Front half of an outdoor, watertight 480 V cable connector; 20,000 a year. Depths in mm from the mouth, angles clockwise from the top.

- Plug: 71 bore, 67 deep; key at 180°, needing a slot 10 wide out to radius 42.3; two ramps 95.5 across, rising 4 in 120°; flat rim to seal on.
- Lid: 4 mm pin, 51.5 above the axis at depth 23.5; arm 28.2 wide; two heels land 37.6 above the axis at depth 37, 200 N each; a spring round the pin rests one leg on the barrel between the ears, near depth 39.
- Contact insert: body 60 across, flange 73; three 2.9 tapping screws on radius 33.3 at 30, 174 and 246°, seat at depth 78.
- Rear half: 84 x 2 thread, depth 72 to 80.5; collar bore 92; stop lug from 81°; 76 x 2.5 O-ring in an 80.7 bore, depth 82.5 to 86; lock tongue outside radius 43.9, 207 to 218°, reaching forward to depth 68.
- Label: 25 x 22, at 270°, depth 26.5.

This piece surrounds 480 V and gets wet and knocked, so it is injection-moulded PA6 in a V0 grade, which needs no earthing.

The barrel is 81 across, which leaves walls of 4 to 5 mm round most of the plug's bore, and about 3 between the ears. The bore tapers by half a degree a side to release the core. The ramps' idle front faces lean back, so their thick ends don't sink. A rib outside the barrel makes room for the key.

Two ears, about 4 thick, hold the hinge pin in a 3.9 hole, a press fit. Flat pads beside them take the lid's heels.

Behind the flange, the O-ring's seat is 76.8 across and open to the rear, so the mould draws straight off it. In the 80.7 bore it leaves 1.95 for a 2.5 cord: 22% squeeze. The three screw bosses stand at the uneven angles asked for, so the insert fits only one way. A notch in the flange takes the lock tongue, and an arrow on the barrel points to it.

The model, in CadQuery:

```python
"""Front housing. Z runs back from the mouth; X is up, so angles run clockwise from the top, seen from the front."""

from math import cos, radians, sin, tan
import cadquery as cq

DRAFT = 0.5
SLOPE = tan(radians(DRAFT))
WALL = 3
PLAY = 0.25
BORE_R, INSERT_R, SOCKET_DEPTH = 35.7, 29.4, 68
MOUTH_R, LEAD_IN = 36.3, 13  # a lead-in that thins the wall under the ramps
KEYWAY_R, KEYWAY_AT, KEY_RIB_R = 5, 37.3, 8.5
RIM_R, BARREL_R, FLANGE_R, FLANGE_Z = 41.2, 40.5, 45.5, 67
FLOOR_Z = FLANGE_Z + WALL
RAMP_R, RAMP_FRONT, RAMP_BACK, RAMP_AT = 47.75, 3.5, 5.8, 55
RAMP_LEAD = 12  # IEC 60309-2 watertight bayonet: 95.5 across, rising 4 in 120 degrees
RAMP_SWEEP = 2.5  # the ramps' idle front faces lean back, so that the thick ends don't sink
RAMP_NOSE = 15
HOUSING_THREAD = 84
THREAD_Z = 72
THREAD_END = 80.5
SPIGOT_R = 36.7
SPIGOT_END = 86
SEAL_IN = 38.4
SEAL_OUT = 40.35
SEAL_Z = 82.5
STOP_AT = 81
BOSS_CIRCLE_R, BOSS_R, BOSS_END, BOSS_ANGLES = 33.3, 2.8, 78, (30, 174, 246)  # uneven, to key the insert
SCREW_PILOT_R = 1.15
HINGE_X = 51.5
HINGE_Z = 23.5
PIN_D = 4
EAR_IN, EAR_OUT, EAR_R, HINGE_FLOOR_R = 14.3, 18.5, 7, 38.6
HEEL_SEAT, HEEL_SEAT_Z = 37.6, 37  # flats beside the ears, on which the open lid's heels land
LABEL_Z = 26.5
LABEL_LENGTH = 22
LABEL_WIDTH = 25
LABEL_CORNER = 3
LABEL_SEAT_R = BARREL_R - 0.3
COLLAR_R = 48.7
LOCK_AT = 217
TUNNEL_IN = 43.6
RING_RIM = 11.5


def polar(radius, angle):
    return radius * cos(radians(angle)), radius * sin(radians(angle))


def turned(*points, at=(0, 0), start=0, arc=360):
    """Revolves an outline of (radius, z) corners."""
    return (
        cq.Workplane("XZ")
        .polyline(points)
        .close()
        .revolve(arc, (0, 0, 0), (0, 1, 0))
        .rotate((0, 0, 0), (0, 0, 1), start)
        .translate((*at, 0))
    )


def band(r0, r1, z0, z1, **how):
    """A plain ring, or a sector of one."""
    return turned((r0, z0), (r1, z0), (r1, z1), (r0, z1), **how)


def ramp_z(angle):
    return RAMP_BACK + RAMP_LEAD * (angle - RAMP_AT) / 360


def behind_ramp(r0, r1, start, arc):
    """A drafted block from r0 to r1 that lies on the bayonet's helical face."""
    helix = cq.Wire.makeHelix(RAMP_LEAD, RAMP_LEAD * arc / 360, RAMP_R)
    return (
        cq.Workplane("XZ")
        .polyline([(r0, (BARREL_R - r0) / 20), (r1, (BARREL_R - r1) / 20), (r1 + 0.2, 10), (r0 - 0.2, 10)])
        .close()
        .sweep(cq.Workplane(obj=helix), isFrenet=True)
        .rotate((0, 0, 0), (0, 0, 1), start)
        .translate((0, 0, ramp_z(start)))
    )


def beyond(plane):
    """A block that fills the space on the plane's upper side."""
    return cq.Workplane(plane).rect(4 * RAMP_R, 4 * RAMP_R).extrude(2 * RAMP_R)


def flared(x, z, width, height, length, angle):
    """A block along X whose sides open by the angle."""
    growth = 2 * abs(length) * tan(radians(angle))
    return (
        cq.Workplane("YZ", origin=(x, 0, z))
        .rect(width, height)
        .workplane(offset=length)
        .rect(width + growth, height + growth)
        .loft()
    )


def label_patch(margin, r0, r1):
    return (
        cq.Workplane("XZ", origin=(0, 0, LABEL_Z))
        .rect(LABEL_WIDTH + 2 * margin, LABEL_LENGTH + 2 * margin)
        .extrude(r1 + 1)
        .edges("|Y")
        .fillet(LABEL_CORNER + margin)
        .intersect(band(r0, r1, 0, FLANGE_Z))
    )


BOSSES = [polar(BOSS_CIRCLE_R, angle) for angle in BOSS_ANGLES]


def hinge_room():
    """The way between the ears, for the lid's arm and spring."""
    return (
        flared(BORE_R - 1, FLANGE_Z / 2 - 1, 2 * EAR_IN, FLANGE_Z + 2, HINGE_X, 1)
        .cut(band(0, HINGE_FLOOR_R, -5, FLOOR_Z))
        .cut(flared(HEEL_SEAT, HEEL_SEAT_Z, 2 * EAR_OUT, WALL, -2 * WALL, 10))
    )


thread_r, floor_r = HOUSING_THREAD / 2, INSERT_R + FLOOR_Z * SLOPE + 0.2

ramp_front = cq.Plane(
    cq.Location((0, RAMP_R, RAMP_FRONT))
    * cq.Location((0, 0, 0), (1, 0, 0), DRAFT)
    * cq.Location((0, 0, 0), (0, 1, 0), RAMP_SWEEP)
)
ramp_end = cq.Plane(origin=(*polar(RAMP_R, RAMP_AT), 0), normal=(*polar(1, 2), 0))
ramp_nose = cq.Plane(
    origin=(*polar(RAMP_R, RAMP_AT), RAMP_FRONT + 1),
    normal=(*polar(tan(radians(RAMP_NOSE)), 4), 1),
)
ramp = (
    band(BARREL_R - 1, RAMP_R, RAMP_FRONT, RING_RIM, start=RAMP_AT - 10, arc=190 - RAMP_AT)
    .cut(behind_ramp(BARREL_R - 2, RAMP_R + 2, RAMP_AT - 12, 194 - RAMP_AT))
    .intersect(beyond(ramp_front))
    .cut(beyond(ramp_end))
    .cut(beyond(ramp_nose))
)

arrow = (
    cq.Workplane("XZ")
    .polyline([(polar(BARREL_R, LOCK_AT + angle)[0], z) for angle, z in ((-12, 48), (20, 48), (4, 64))])
    .close()
    .extrude(FLANGE_R)
    .intersect(band(BARREL_R - 0.25, FLANGE_R, 0, FLANGE_Z))
)

# Barrel, bayonet ramps and hinge ears
housing = (
    band(0, BARREL_R, RAMP_FRONT, FLOOR_Z)
    .union(ramp)
    .union(ramp.rotate((0, 0, 0), (0, 0, 1), 180))
)
crown = [(HINGE_X + x, HINGE_Z + z) for x, z in (polar(EAR_R + 0.3, angle) for angle in (-90, -20, 50))]
ear = (
    cq.Workplane("XZ")
    .moveTo(*crown[0])
    .threePointArc(crown[1], crown[2])
    .lineTo(48, 37)
    .lineTo(40.5, FLANGE_Z + 1)
    .lineTo(34, FLANGE_Z + 1)
    .lineTo(34, crown[0][1])
    .close()
    .val()
)
ear_side = ear.offset2D(-EAR_OUT * tan(radians(1)), "intersection")[0].translate(cq.Vector(0, EAR_OUT, 0))
half_ears = cq.Workplane(obj=cq.Solid.makeLoft([ear, ear_side]))
housing = housing.union(half_ears.union(half_ears.mirror("XZ"))).cut(hinge_room())

# Sealing rim, flange and threaded spigot with the O-ring's seat
housing = housing.union(
    turned((0, 0), (RIM_R - 0.4, 0), (RIM_R, 0.5), (RIM_R, RAMP_FRONT - 1), (BARREL_R, RAMP_FRONT), (BARREL_R, LEAD_IN),
           (HINGE_FLOOR_R - 1, LEAD_IN + 3), (0, LEAD_IN + 3))
).union(
    turned((0, FLANGE_Z - 1), (FLANGE_R, FLANGE_Z), (FLANGE_R, FLOOR_Z), (thread_r, FLOOR_Z), (thread_r, THREAD_END), (SEAL_OUT - 0.15, THREAD_END),
           (SEAL_OUT - 0.2, SEAL_Z), (SEAL_IN, SEAL_Z), (SEAL_IN, SPIGOT_END - 0.5), (SEAL_IN - 0.3, SPIGOT_END),
           (SPIGOT_R + 0.15, SPIGOT_END), (SPIGOT_R, FLOOR_Z), (0, FLOOR_Z))
)

# The thread's stop lug
housing = housing.union(
    cq.Workplane("XY", origin=(0, 0, FLOOR_Z))
    .polyline([(thread_r - 1, 0), (thread_r - 1, -3.2), (FLANGE_R - 0.1, -2.3), (FLANGE_R - 0.1, 0)])
    .close()
    .extrude(THREAD_Z - PLAY - FLOOR_Z)
    .rotate((0, 0, 0), (0, 0, 1), STOP_AT)
)

# Rib over the keyway, with the bayonet's end stop
housing = housing.union(
    turned((0, 0), (KEY_RIB_R + 0.7, 0), (KEY_RIB_R + 0.7, 2), (KEY_RIB_R, 3), (KEY_RIB_R - 0.6, FLANGE_Z + 0.5), (0, FLANGE_Z + 0.5),
           at=(-KEYWAY_AT, 0))
).union(
    cq.Workplane("XZ", origin=(-RAMP_R + 1.7, 0, 11)).rect(5, 4.5).extrude(3.5, both=True, taper=1)
)

# Room for the plug's shroud and key
housing = housing.cut(
    turned((0, 0), (MOUTH_R + 0.3, 0), (MOUTH_R, 0.3), (MOUTH_R - 0.1, LEAD_IN - 4), (BORE_R, LEAD_IN),
           (BORE_R - (SOCKET_DEPTH - LEAD_IN) * SLOPE, SOCKET_DEPTH),
           (floor_r, SOCKET_DEPTH), (floor_r + 0.1, FLOOR_Z), (0, FLOOR_Z))
).cut(
    cq.Workplane("XY", origin=(-KEYWAY_AT, 0, 0))
    .moveTo(*polar(KEYWAY_R, 105))
    .threePointArc((-KEYWAY_R, 0), polar(KEYWAY_R, 255))
    .line(*polar(5, -15))
    .vLineTo(polar(KEYWAY_R, 105)[1] + polar(5, 15)[1])
    .close()
    .extrude(SOCKET_DEPTH, taper=DRAFT)
)

# Bosses for the insert
web_x = (BOSS_R**2 - 1) ** 0.5
boss = (
    cq.Workplane("XY", origin=(BOSS_CIRCLE_R, 0, FLOOR_Z))
    .moveTo(web_x, -1)
    .lineTo(BOSS_R + 1, -1)
    .lineTo(BOSS_R + 1, 1)
    .lineTo(web_x, 1)
    .threePointArc((-BOSS_R, 0), (web_x, -1))
    .close()
    .extrude(BOSS_END - FLOOR_Z, taper=DRAFT)
)
for angle in BOSS_ANGLES:
    housing = housing.union(boss.rotate((0, 0, 0), (0, 0, 1), angle))
housing = housing.cut(
    cq.Workplane("XY", origin=(0, 0, FLOOR_Z - 0.5))
    .pushPoints(BOSSES)
    .circle(SCREW_PILOT_R)
    .extrude(BOSS_END - FLOOR_Z + 0.5)
)

# Hinge pin's seat, lock notch, label recess and the arrow that points to the notch
housing = housing.cut(
    cq.Workplane("XZ", origin=(HINGE_X, 0, HINGE_Z)).circle(PIN_D / 2 - 0.05).extrude(EAR_OUT, both=True)
)
for y in (EAR_OUT, -EAR_OUT):
    housing = housing.cut(
        cq.Workplane("XZ", origin=(HINGE_X, y, HINGE_Z)).circle(4.75).extrude(1.2, both=True)
    )
notch = (
    cq.Workplane("XY", origin=(0, 0, FLANGE_Z - 1))
    .polyline([
        polar(thread_r - 1, LOCK_AT - 10),
        polar(COLLAR_R, LOCK_AT - 10),
        polar(COLLAR_R, LOCK_AT + 1.5),
        polar(thread_r - 1, LOCK_AT + 1.5),
    ])
    .close()
    .extrude(WALL + 1)
    .cut(band(0, TUNNEL_IN, FLANGE_Z - 2, FLOOR_Z + 1))
)
housing = housing.cut(notch).cut(label_patch(1, LABEL_SEAT_R, FLANGE_R)).cut(arrow)

result = housing
```
